- Holds the stator of a frameless resolver in its seat at the rear of a motor. The stator is first turned by hand to electrical zero; clamping must not turn it, and vibration must not shift it.
- Datum: the end face of the seat's boss, faced flat, on the motor's axis. The boss is 44.6 mm outside, with a lobe 6.4 mm across round each screw's thread.
- The resolver's stator, 36.8 mm outside, stands 0.4 mm proud of that face. Its end may be pressed only between radii of 15.9 and 18.1 mm; windings and leads lie inside.
- Three M3 threads in the boss, on a 47 mm circle at 90°, 210° and 330°.
- Push wanted: 50 to 150 N in all, without setting a torque on the screws.
- Up to about 100 °C.
- 8,000 a year.

A rigid ring would press as hard as its screws are turned. This one is a flat spring that the screws draw down solid on the boss. The stator's 0.4 mm then lifts three tabs, and that lift alone sets the force.

The tabs stand midway between the screws, so the band between each two screws bends as a beam built in at both ends. It is 6 mm wide, 0.76 mm thick and 49 mm long, and gives 192 EI × 0.4 / L³ = about 30 N a tab, some 90 N in all. The screw heads shorten the band, which raises this to an estimated 110 N, at about 360 MPa. Spring steel stays elastic there. The force is to be measured on first pieces.

The ring is 53 mm outside and 41 mm inside. The tabs are 8 mm wide and end at 16.2 mm radius, on the permitted strip and clear of the windings. Being flat, the ring is pierced and blanked from hard strip in one stroke, then tumbled and blackened.

The part in CadQuery (millimetres):

```python
"""Clamp ring. A flat spring, screwed down solid; the resolver's stator lifts its tabs by 0.4, which hold it at electrical zero with 110 N"""

import math
import cadquery as cq

CLEARANCE_HOLE = {3: 3.4, 4: 4.5, 5: 5.5}
RING_CIRCLE = 47
RING_T = 0.76
RING_ANGLE = 90
CLAMP_RING, RING_TAB = (41, 53), (16.2, 8)  # bore, outside; radius of a tab's tip, its width


def polar(radius, degrees):
    return radius * math.cos(math.radians(degrees)), radius * math.sin(math.radians(degrees))


def circle_of(diameter, count, first):
    return [polar(diameter / 2, first + k * 360 / count) for k in range(count)]


RING_SCREWS = circle_of(RING_CIRCLE, 3, RING_ANGLE)


def clamp_ring_opening():
    """A tab stands inward midway between each two screws."""
    tip, wide = RING_TAB
    length = CLAMP_RING[0] / 2
    tabs = (
        cq.Workplane("XY")
        .polarArray(tip + length / 2, RING_ANGLE + 180, 360, len(RING_SCREWS))
        .rect(length, wide)
        .extrude(RING_T)
    )
    return (
        cq.Workplane("XY")
        .circle(CLAMP_RING[0] / 2)
        .extrude(RING_T)
        .cut(tabs)
        .edges("|Z")
        .filter(lambda e: abs(e.Center().y) > 1e-6)
        .fillet(1.2)
    )


ring = (
    cq.Workplane("XY")
    .circle(CLAMP_RING[1] / 2)
    .pushPoints(RING_SCREWS)
    .circle(CLEARANCE_HOLE[3] / 2)
    .extrude(RING_T)
    .cut(clamp_ring_opening())
)

result = ring
```
